A humanoid's upper arm is a servo with an elbow joint below it. Two identical plates, on the front and back of the servo, must tie them together. Positions are across / down from the shoulder's centre, in mm.

- The servo's housing is 54 mm square. It has M3 threads at ±18, 69, 81, 105 and 129 down, and ends 143 down.
- A round gear case above it stands 3 mm proud of the housing and ends 58 down.
- The elbow's cross-piece has M3 threads in its edges, at -18, 0 and 18, 166 down.
- One cable clip shares a servo thread on the back.
- The elbow puts up to 45 N m into the cross-piece, bending the arm forward or back.
- The shoulder can bend the arm sideways with up to 45 N m, against a push at the grip, 620 down when the arm is straight. The servo can twist the arm with 45 N m.
- The shoulder lifts every gram.
- Eighty plates a year.

Both seats are flat and in line, so a flat plate is enough: 54 x 107 mm, laser-cut from 4.76 mm 6061. It starts 63 mm down, clear of the proud gear case, and ends 4 mm past the last row of screws.

The plates work as a pair. Their middles are 58.8 mm apart, so 45 N m pulls one and presses the other with 45 / 0.0588 = 765 N. Three M3 screws at the cross-piece hold 3 × 3.1 kN × 0.15 = 1.4 kN by friction, enough for this; slip under a one-sided peak is still to be tested. The twist pushes each plate across with another 765 N, which makes 1.08 kN in all, and that holds too.

Sideways, friction is not enough. Of the shoulder's 45 N m, 45 × 454 / 620 = 33 N m reach the cross-piece, or 16.5 N m a plate. The two outer screws, 36 mm apart, hold 465 N × 0.036 = 16.7 N m. That leaves the middle screw's 465 N for the elbow's 765 N, so with both at their peak the screws alone would slip. Two 3 mm dowels therefore join each plate to the cross-piece, at ±9, 166 down. Without any help from friction, each takes 16.5 / 0.018 = 917 N from the sideways bending and half of the elbow's 765 N, or 1.3 kN. Half of the twist's push, square to that, makes it 1.35 kN, which presses on 4.5 mm of the plate's thickness with 100 MPa, little more than a third of its yield.

The plate's dowel holes are drilled and reamed on a mill, as a laser doesn't place them closely enough. The cross-piece's designer is asked for the dowels: 3 x 10 mm, two in each threaded edge, pressed 5.5 mm deep into reamed holes midway between the threads, so that 4.5 mm stand out into the plate.

The elbow's pull stresses the plate below 7 MPa, even beside the window. Sideways bending and twist bring that to about 27 MPa at the last servo screws, a tenth of what 6061-T6 bears before it yields; its thickness serves stiffness.

Six screws hold it to the servo, spread over 60 mm of the housing. A seventh hole, 81 mm down, is for the cable clip. It is in every plate, so that one piece serves front and back of both arms. A window of 22 x 44 mm saves about 12 g.

CAD program (FreeCAD, mm):

```python
"""Upper arm plate."""

import FreeCAD as App
import Part
from FreeCAD import Vector

UPPER_ARM = 220
T5 = 4.76
T8 = 7.94
CLEAR = {2: 2.2, 3: 3.4, 4: 4.5, 5: 5.5, 6: 6.6}
SLIP = 0.02  # play on a dowel
DOWEL = 3
SIDE = 54
ROW = 18
STATIONS = (34, 46, 58, 70, 82, 94)
CASE_END = 28
HALF = SIDE / 2


def grid(xs, ys):
    return [(x, y) for x in xs for y in ys]


def both(*sizes):
    return [sign * size for size in sizes for sign in (-1, 1)]


def oblong(x0, x1, y0, y1, t, radius):
    box = Part.makeBox(x1 - x0, y1 - y0, t, Vector(x0, y0, 0))
    corners = [e for e in box.Edges if e.BoundBox.ZLength > t / 2]
    return box.makeFillet(radius, corners)


def bore(d, z0, z1, points):
    return [Part.makeCylinder(d / 2, z1 - z0, Vector(x, y, z0)) for x, y in points]


ELBOW_CLEAR = 50  # elbow axis to the cross-piece
CHEEK_T = 8
BLOCK = HALF + CHEEK_T  # shoulder's centre to the servo's output flange
ARM_END = UPPER_ARM - ELBOW_CLEAR
ARM_SERVO_HOLES = grid(both(ROW), [BLOCK + STATIONS[k] for k in (0, 3, 5)])
ARM_BRIDGE_HOLES = grid((-ROW, 0, ROW), [ARM_END - T8 / 2])
ARM_BRIDGE_DOWELS = grid(both(9), [ARM_END - T8 / 2])  # they hold where the screws' friction would slip
ARM_CLIP = (ROW, BLOCK + STATIONS[1])

plate = oblong(-HALF, HALF, BLOCK + CASE_END, ARM_END, T5, 3)
window = oblong(-11, 11, BLOCK + STATIONS[0] + 4, BLOCK + STATIONS[4], T5, 6)
holes = bore(CLEAR[3], 0, T5, ARM_SERVO_HOLES + ARM_BRIDGE_HOLES + [ARM_CLIP])
holes += bore(DOWEL + SLIP, 0, T5, ARM_BRIDGE_DOWELS)  # reamed

result = plate.cut([window] + holes)
Part.show(result)
```
